Four splayed legs join the flat underside of a drone's body, each through one of these. Datum: the point where the leg's axis meets the body. The leg runs down and outward, 18° from vertical.

- Leg: tube, 20 mm outside. Its upper end stops 20.7 mm down its axis. A 4.1 mm cross hole, running fore and aft, lies 47.7 mm down the axis.
- Body: a vertical M8 screw comes down at the datum and reaches 10 mm below the body.
- A 3 mm dowel, 8.5 mm fore or aft of the datum, reaches 5.5 mm below the body and stops the part from turning.
- A hard landing pushes the foot up with 265 N, 168 mm outboard of the datum: 45 N m.
- In flight the leg pulls down with about 110 N.
- The leg must not rattle, and must come out for repair.
- 200 a year.

The 45 N m decides the shape, because the part tries to tip over the edge of its seat. On a 28 mm bar cut at 18° that edge is 14.7 mm from the screw, so the M8 sees 45,000 / 14.7 = 3 kN. Aluminium 6061-T6 gives the screw a sound thread 10 mm long.

The part is turned and bored from bar, then its top is milled at 18° so that it sits flat on the body. The screw's thread and the dowel hole are cut square to that face. The 15.5 mm deep M8 hole leaves nearly 5 mm of metal above the leg's bore.

The leg enters a 20.1 mm bore, 34 mm deep. A 2 mm saw slit, about 26 mm deep in the wall, lets the M4 cross bolt draw the mouth shut on the tube. That takes out the rattle, and the same bolt carries the pull in flight. A 0.5 mm chamfer leads the tube in.

The part in CadQuery (millimetres):

```python
"""Leg socket. The cross bolt draws its slit mouth shut on the leg.

The origin is on the leg's axis at the mouth, with z up the leg and x outward; the brief's datum lies at z = 54.7.
"""

import math
import cadquery as cq

ARM_Z = 560
LEAD_IN = 0.5
PRESS = 0.02  # what the hole for the dowel lacks of its size
SLIT_W = 2
PLATE_T, PLATE_GAP = 3, 42
FLOOR_Z = ARM_Z - PLATE_GAP / 2 - PLATE_T
SPLAY = 18
LEG_SEAT = 20.1
FOAM_D = 36
SKID_Z = FOAM_D / 2
LEG_START, LEG_L = 12, 512
LEG_SOCKET_D = 28
LEG_SOCKET_S = 490
LEG_BOLT = 497
LEG_TAP = 15.5
LEG_DOWEL_Y = 8.5
LEG_DOWEL_IN = 5.5
LEG_SLIT, LEG_SAW_D = 28, 80
LEG_TOP = (FLOOR_Z - SKID_Z) / math.cos(math.radians(SPLAY))


def tan(angle):
    return math.tan(math.radians(angle))


SEAT_N = (tan(SPLAY), 0, 1)  # up, as a leg sees it

top = LEG_TOP - LEG_SOCKET_S
seat = cq.Plane(origin=(0, 0, top), xDir=(1, 0, -tan(SPLAY)), normal=SEAT_N)

socket = (
    cq.Workplane("XY")
    .circle(LEG_SOCKET_D / 2)
    .extrude(top + 10)
    .cut(cq.Workplane(seat).rect(3 * LEG_SOCKET_D, 3 * LEG_SOCKET_D).extrude(LEG_SOCKET_D))
    .cut(cq.Workplane("XY").circle(LEG_SEAT / 2).extrude(LEG_START + LEG_L - LEG_SOCKET_S))
    .faces("<Z")
    .edges()
    .chamfer(LEAD_IN)
)
socket = (
    socket.cut(cq.Workplane(seat).circle(8 / 2).extrude(-LEG_TAP))
    .cut(
        cq.Workplane(seat)
        .center(0, LEG_DOWEL_Y)
        .circle((3 - PRESS) / 2)
        .extrude(-(LEG_DOWEL_IN + 1))
    )
    .cut(
        cq.Workplane("XZ")
        .center(0, LEG_BOLT - LEG_SOCKET_S)
        .circle(4.1 / 2)
        .extrude(20, both=True)
    )
    .cut(
        cq.Workplane("XZ")
        .center(0, LEG_SLIT - LEG_SAW_D / 2)
        .circle(LEG_SAW_D / 2)
        .extrude(SLIT_W / 2, both=True)
    )
)

result = socket
```
